The operator switches our mower on, reads its charge and stops it at the tail. Design that panel of the shell, 300 a year, rainproof.

Origin on the floor under the cutter, x aft, z up.
- The roof sheet ends at x 317, z 293, 414 mm wide, with a 15 mm flange turned in. Its slope of 64 degrees should carry on down to x 353, z 219.
- The side pieces' edges follow the roof's slant out to y ±243 at z 256, then run straight down. They bring M5 studs at x 338, z 193 and 159.
- The deck's top is at z 132. M5 screws come up through it at x 341, y ±150.
- To be mounted: an emergency stop with a 40 mm head, a charging socket and a main switch, all for 22 mm holes, and a snap-in gauge with a 59 x 33 mm cut-out and a 66 x 40 bezel.

Nobody should hit the wrong button.

Controls belong on the slope, where they face up toward someone standing behind. It is 83 mm long, and I put all four in one line at its middle, about 256 mm above the ground. The stop is at y -190 and the main switch at y 190, 380 mm apart, with gauge and socket between them.

The panel is 1.5 mm DC01, laser cut and folded once across at z 219, from the slope into an upright lower part. The fold stiffens the sheet under a hand that hits the stop. Round holes are 22.3 mm; the gauge's has 1 mm corners. Snapping in doesn't make the gauge rainproof, so its bezel, which laps the hole by 3.5 mm all round, is bedded in sealer as it goes in.

Flanges 23 mm deep turn in along the slanted edges at the top and along the sides of the lower part, and give the sealer a broad bed. The studs pass through 5.5 mm holes in the lower ones. A 15 mm flange on top matches the roof's. From z 256 down to z 219 the slope's sides have no flange: for 41 mm on each side the sheets only butt, and the sealer has no more than their 1.5 mm edges to hold. To keep rain out, a bead of sealer 10 mm wide covers that seam from inside, from flange to flange, with nearly 5 mm on each sheet. It is laid through the shell's open underside once the sides are on, before the controls go in.

At the bottom a 20 mm foot rests on the deck, with two holes for clinched M5 nuts, so the screws need no spanner inside.

CAD program (CadQuery, mm):

```python
"""Rear panel."""

import math
import cadquery as cq


def sin(degrees):
    return math.sin(math.radians(degrees))


def cos(degrees):
    return math.cos(math.radians(degrees))


def tan(degrees):
    return math.tan(math.radians(degrees))


SIDES = (-1, 1)
CLEAR = {3: 3.4, 4: 4.5, 5: 5.5, 6: 6.6, 8: 9, 10: 11}  # clearance holes, ISO 273 medium
SKIN = 1.5  # sheet thickness, and the inner radius of its bends
SEAM, CORNER_RELIEF = 0.25, 0.5  # each free edge stands back so far from its neighbour; two bends, from their corner
DECK_Z, KINK_Z, PANEL_TOP_Z, ROOF_Z = 132, 256, 293, 350
RIM_Y = 243
ROOF_Y = 151
ROOF_REAR_X, TAIL_X = 289, 353
TAIL_SLOPE = 64
FLANGE, FLANGE_TAPER, SEAM_LINE = 23, 18, 15  # inner flanges: depth, taper of their ends, and the studs' line, which leaves room for a nut driver
FOOT, FOOT_LINE = 20, 12  # the flanges on the deck, and their holes
TAIL_SEAM, TAIL_SEAM_TAPER = 15, 45  # the flanges that seal the seam across the tail, and the taper of their ends
CLINCH_HOLE = {3: 4.2, 5: 6.4}  # for self-clinching nuts
END_FOOT_Y = 150
CONTROL_DROP = 104  # the controls' line, down the tail slope
STOP_Y, GAUGE_Y, SOCKET_Y, SWITCH_Y = -190, -47, 52, 190
PANEL_HOLE = 22.3
GAUGE_CUT_L = 59
GAUGE_CUT_W = 33


def tail_x(z):
    return ROOF_REAR_X + (ROOF_Z - z) / tan(TAIL_SLOPE)


KINK_REAR, PANEL_TOP = [(tail_x(z), z) for z in (KINK_Z, PANEL_TOP_Z)]
TAIL_FOOT = (TAIL_X, DECK_Z)
TAIL = (TAIL_X, ROOF_Z - (TAIL_X - ROOF_REAR_X) * tan(TAIL_SLOPE))
PANEL_TOP_Y = ROOF_Y + (RIM_Y - ROOF_Y) * (ROOF_Z - PANEL_TOP_Z) / (ROOF_Z - KINK_Z)
TAIL_FACE = cq.Plane((ROOF_REAR_X, 0, ROOF_Z), (0, 1, 0), (sin(TAIL_SLOPE), 0, cos(TAIL_SLOPE)))
END_FEET = [(TAIL_X - FOOT_LINE, b * END_FOOT_Y) for b in SIDES]


def at(corner, y):
    """A corner of the side view, y from the middle."""
    return cq.Vector(corner[0], y, corner[1])


def outward(wall):
    """The outer normal of a wall whose corners run anticlockwise."""
    return sum((a.cross(b) for a, b in zip(wall, wall[1:] + wall[:1])), cq.Vector()).normalized()


def flange(wall, edge, depth=FLANGE, taper=FLANGE_TAPER):
    """A wall that is folded square inward from one edge of another."""
    a, b = wall[edge], wall[(edge + 1) % len(wall)]
    way, along = outward(wall) * -1, (b - a).normalized()
    return [b, a, a + way * depth + along * taper, b + way * depth - along * taper]


def fold(walls, t, back=0):
    """Folded sheet: walls are outer faces drawn to their sharp corners. Each wall is bent inward from the one that shares
    an edge with it, at an inner radius of t."""
    normals = [outward(w) for w in walls]
    edges = [list(zip(w, w[1:] + w[:1])) for w in walls]
    inset, bends = [[back] * len(w) for w in walls], []
    reach = 2 * t
    for k in range(len(walls)):
        for j in range(k):
            for m, (a, b) in enumerate(edges[j]):
                for n, (c, d) in enumerate(edges[k]):
                    if (a - d).Length + (b - c).Length > 1e-3:
                        continue
                    angle = math.degrees(normals[j].getAngle(normals[k]))
                    inset[j][m] = inset[k][n] = reach * tan(angle / 2)
                    bends.append((j, m, k, n, angle))

    sheet = cq.Workplane()
    flats = []
    for wall, normal, sides, steps in zip(walls, normals, edges, inset):
        ways, flat = [(b - a).normalized() for a, b in sides], []
        for i, corner in enumerate(wall):
            turn = ways[i - 1].cross(ways[i]).dot(normal)
            flat.append(corner + (ways[i] * steps[i - 1] - ways[i - 1] * steps[i]) * (1 / turn))
        flats.append(flat)
        plane = cq.Plane(flat[0], ways[0], normal)
        outline = [plane.toLocalCoords(p).toTuple()[:2] for p in flat]
        sheet = sheet.union(cq.Workplane(plane).polyline(outline).close().extrude(-t))

    bent = {(j, m) for j, m, *_ in bends}
    for j, m, k, n, angle in bends:
        a, b = flats[j][m], flats[j][(m + 1) % len(flats[j])]
        along = (b - a).normalized()
        ends = sorted((flats[k][i % len(flats[k])] - a).dot(along) for i in (n, n + 1))
        relief = [CORNER_RELIEF * ((j, (m + i) % len(flats[j])) in bent) for i in SIDES]
        start, end = max(relief[0], ends[0]), min((b - a).Length - relief[1], ends[1])
        bend = (
            cq.Workplane(cq.Plane(a, along, normals[j].cross(along)))
            .moveTo(start, 0)
            .rect(end - start, t, centered=False)
            .revolve(angle, (0, reach), (1, reach))
        )
        sheet = sheet.union(bend)
    return sheet


# Below the kink the slope's sides have no flange: a bead of sealer, 10 wide, covers each seam from inside
desk = [at(PANEL_TOP, PANEL_TOP_Y), at(PANEL_TOP, -PANEL_TOP_Y), at(KINK_REAR, -RIM_Y), at(TAIL, -RIM_Y), at(TAIL, RIM_Y), at(KINK_REAR, RIM_Y)]
upright = [desk[4], desk[3], at(TAIL_FOOT, -RIM_Y), at(TAIL_FOOT, RIM_Y)]
panel = fold(
    [
        desk,
        upright,
        flange(desk, 0, TAIL_SEAM, TAIL_SEAM_TAPER),
        flange(desk, 1),
        flange(desk, 5),
        flange(upright, 1),
        flange(upright, 3),
        flange(upright, 2, FOOT),
    ],
    SKIN,
    SEAM,
)

control_holes = (
    cq.Workplane(TAIL_FACE)
    .pushPoints([(y, -CONTROL_DROP) for y in (STOP_Y, SOCKET_Y, SWITCH_Y)])
    .circle(PANEL_HOLE / 2)
    .extrude(-SKIN)
)
gauge_cut = (
    cq.Workplane(TAIL_FACE)
    .pushPoints([(GAUGE_Y, -CONTROL_DROP)])
    .placeSketch(cq.Sketch().rect(GAUGE_CUT_L, GAUGE_CUT_W).vertices().fillet(1))  # the gauge's bezel is bedded in sealer
    .extrude(-SKIN)
)
seam_holes = (
    cq.Workplane("XZ")
    .pushPoints([(TAIL_X - SEAM_LINE, TAIL[1] - s) for s in (26, 60)])
    .circle(CLEAR[5] / 2)
    .extrude(RIM_Y + SKIN, both=True)
)
foot_holes = (
    cq.Workplane("XY", origin=(0, 0, DECK_Z))
    .pushPoints(END_FEET)
    .circle(CLINCH_HOLE[5] / 2)
    .extrude(2 * SKIN, both=True)
)

result = panel.cut(control_holes).cut(gauge_cut).cut(seam_holes).cut(foot_holes)
```
